- Two of these hold the lower end of the screw actuator that tips a sweeper's bin.
- They stand on a steel cross beam, 60 mm wide along the machine. Its top is flat for 51 mm between the corner radii.
- The pivot's axis runs across the machine, 35 mm above the beam and over its middle.
- An M10 bolt clamps a 30 mm long inner sleeve between the pair. The actuator's eye, 32 mm across, turns on that sleeve.
- Peak force is 5.4 kN for the pair, along the actuator, which stands 18 to 22° above horizontal.
- Outdoors, wet and dusty.
- Quantity: 300 a year.

Each lug takes 2.7 kN, nearly level, at 35 mm above its foot. That is about 2,560 N × 35 mm = 90 N·m.

A flat 6 mm plate in S235 with a 50 mm foot has a modulus of 6 × 50² / 6 = 2,500 mm³, so bending gives 36 MPa. The 50 mm foot just uses the beam's flat top, where it can be welded on both faces.

From the foot the sides run as tangents into a 16 mm radius round the eye. This leaves 10.7 mm of steel beside the 10.5 mm hole. The hole is close to the bolt, because the bolt clamps the sleeve and nothing turns in the plate.

The outline and hole are laser cut in one pass, with no bend. The lug is coated after welding.

The model, in CadQuery:

```python
"""Tipping lug, drawn lying flat: its foot is on the x axis, y points up from the beam, and its thickness is centred on z = 0."""

from math import acos, atan2, cos, hypot, sin
import cadquery as cq

PLATE_T = 6
PIVOT_HOLE = 10.5
t = PLATE_T
base = 50
height = 35
shift = 0
hole = PIVOT_HOLE
radius = 16

eye, ends = (shift, height), []
for s in (1, -1):
    foot = (s * base / 2, min(6, height - radius))
    dx, dy = foot[0] - eye[0], foot[1] - eye[1]
    angle = atan2(dy, dx) + s * acos(radius / hypot(dx, dy))
    ends.append((foot, (eye[0] + radius * cos(angle), eye[1] + radius * sin(angle))))
(right, a), (left, b) = ends

result = (
    cq.Workplane("XY")
    .workplane(offset=-t / 2)
    .moveTo(left[0], 0)
    .lineTo(right[0], 0)
    .lineTo(*right)
    .lineTo(*a)
    .threePointArc((eye[0], eye[1] + radius), b)
    .lineTo(*left)
    .close()
    .moveTo(*eye)
    .circle(hole / 2)
    .extrude(t)
)
```
